A wiring harness leaves a robot's elbow through an opening 66 mm wide and 40 mm high with cut corners. It arrives finished, with plugs too big for its cable gland, and must be closed in without taking them off. Plan on 3,000 robots a year. From the opening's centre, the casing has M4 threads at (±34, ±22). The gland is split lengthwise, has an M24 thread 10 mm long and a nut 5 mm thick, which is split too, and sits 7 mm to one side of the centre at mid-height. The harness tugs lightly as the arm moves, and spatter and dust must stay out.

The harness can't be threaded through a hole, so the lid is parted along the gland's middle. Each half is 78 mm wide and 27 mm high, with half of a 24.4 mm hole in its straight edge. The halves close round the gland, whose nut ties them together, and two M4 screws hold each to the casing.

The gland is off centre sideways but not in height. One half turned over about its long edge is therefore the other half, and a single piece serves for both. Each straight edge is cut back 0.1 mm, so the halves meet with a 0.2 mm gap and never hold each other off their screws. Left open, that gap is a slit on both sides of the gland, and lets fine dust into the elbow. So once the lid is screwed on, the slit is closed from outside with a bead of neutral-cure silicone, from the gland to each end. This kind gives off no acid that would attack the zinc. Whoever opens the lid cuts the bead along the slit, and lays a new one afterwards.

The pieces are laser-cut from 3 mm S235, deburred and zinc plated. Plate and nut take 8 of the gland's 10 mm of thread.

The model, in OpenSCAD:

```openscad
/*
Elbow lid. One of two halves, which close round the split gland of the finished harness

x is measured from the elbow's middle plane and y from the gland's middle, so the opening's centre is at (-83, 0).
The 231 is the height of that centre on the elbow, and is taken off again for the half lid.
The straight edge lies 0.1 off the gland's middle; the slit between the halves is sealed with silicone once the lid is on.
*/

$fn = 96;
eps = 0.01;

CLEAR = 4.5;  // M4

SHEET_T = 3;

ELBOW_LID = [-122, -44, 27];  // a half lid's ends and height
GLAND_AT = [-76, 231];
ELBOW_LID_SCREWS = [for (i = [-1, 1]) [-83 + i * 68 / 2, GLAND_AT[1] + 44 / 2]];

GLAND_M = 24;

y0 = ELBOW_LID[0];
y1 = ELBOW_LID[1];
high = ELBOW_LID[2];
edge = 0.1;
corner_r = 5;

module outline() {
    hull() {
        translate([y0, edge])
            square([y1 - y0, 1]);
        for (x = [y0 + corner_r, y1 - corner_r])
            translate([x, high - corner_r])
                circle(r = corner_r);
    }
}

module hole(x, y, d) {
    translate([x, y, -eps])
        cylinder(d = d, h = SHEET_T + 2 * eps);
}

difference() {
    linear_extrude(height = SHEET_T)
        outline();

    for (p = ELBOW_LID_SCREWS)
        hole(p[0], p[1] - GLAND_AT[1], CLEAR);

    hole(GLAND_AT[0], 0, GLAND_M + 0.4);
}
```
